Near the tip of a subsea clamp jaw, an opening about 90 mm wide remains in the inner face. Behind it stands a steel tube that spaces the jaw's two plates. This part covers the tube, so that an ROV's tool that strays in doesn't strike it.

- Tube: 25 mm outside, 340 mm long, upright between the plates.
- Free space: 44 mm around the tube's axis.
- The tube alone must carry the clamping force of the rod inside it.
- Cold sea water, no upkeep.
- Four a year.

The cover needs to be tough, thick and indifferent to sea water. Acetal is all three, and it comes as thick-walled tube, so boring it out and sawing to length is the whole job.

I choose 60 mm outside and 26 mm inside. That puts 17 mm of plastic in front of the steel and leaves 14 mm to the nearest neighbour. The bore has 1 mm of play on the tube, so the sleeve slides on by hand before both go in between the plates.

It is 337 mm long, give or take 0.5 mm, so that the tube alone carries the clamping force. At 340 mm, the same as the tube, it would miss that need. Water 15 K colder shortens the plastic by about 340 x 0.00011 x 15 = 0.6 mm, but soaking lengthens it by some 0.2%, or 0.7 mm, and a deck 25 K warmer than the shop adds 340 x 0.00011 x 25 = 0.9 mm. Back on deck it would be up to 1.6 mm longer than the tube and press on the plates. Cut to 337.5 mm at most, it grows to 339.1 mm and still has 0.9 mm to spare, which leaves it loose but captive.

CAD program (build123d, mm):

```python
"""Jaw bumper."""

from build123d import *

PLATE = 20
JAW_LAYERS = 7
JAW_GAP = 40
JAW_HEIGHT = JAW_LAYERS * PLATE + (JAW_LAYERS - 1) * JAW_GAP
BUMPER = 60
BUMPER_BORE = 26
BUMPER_PLAY = 3  # room to swell, so that the tube alone bears the clamping force


def outline(points):
    """A face through the points, with its corners rounded or bevelled."""
    turn = sum(a[0] * b[1] - a[1] * b[0] for a, b in zip(points, points[1:] + points[:1]))
    with BuildSketch() as sketch:
        Polygon(*[p[:2] for p in (points if turn > 0 else points[::-1])], align=None)
        for x, y, size in (p for p in points if len(p) == 3):
            corner = sketch.vertices().sort_by_distance((x, y, 0))[0]
            fillet(corner, size) if size > 0 else chamfer(corner, -size)
    return sketch.sketch


def section(points):
    """A half section (radius, height), to revolve about Z."""
    return Plane.XZ * outline(points)


def ring(bore, outside, start, end, bevel=0):
    edge = (-bevel,) if bevel else ()
    inner = edge if bore else ()
    return section([(bore / 2, start, *inner), (outside / 2, start, *edge), (outside / 2, end, *edge), (bore / 2, end, *inner)])


with BuildPart() as bumper:
    revolve(ring(BUMPER_BORE, BUMPER, 0, JAW_HEIGHT - 2 * PLATE - BUMPER_PLAY), Axis.Z)

result = bumper.part
```
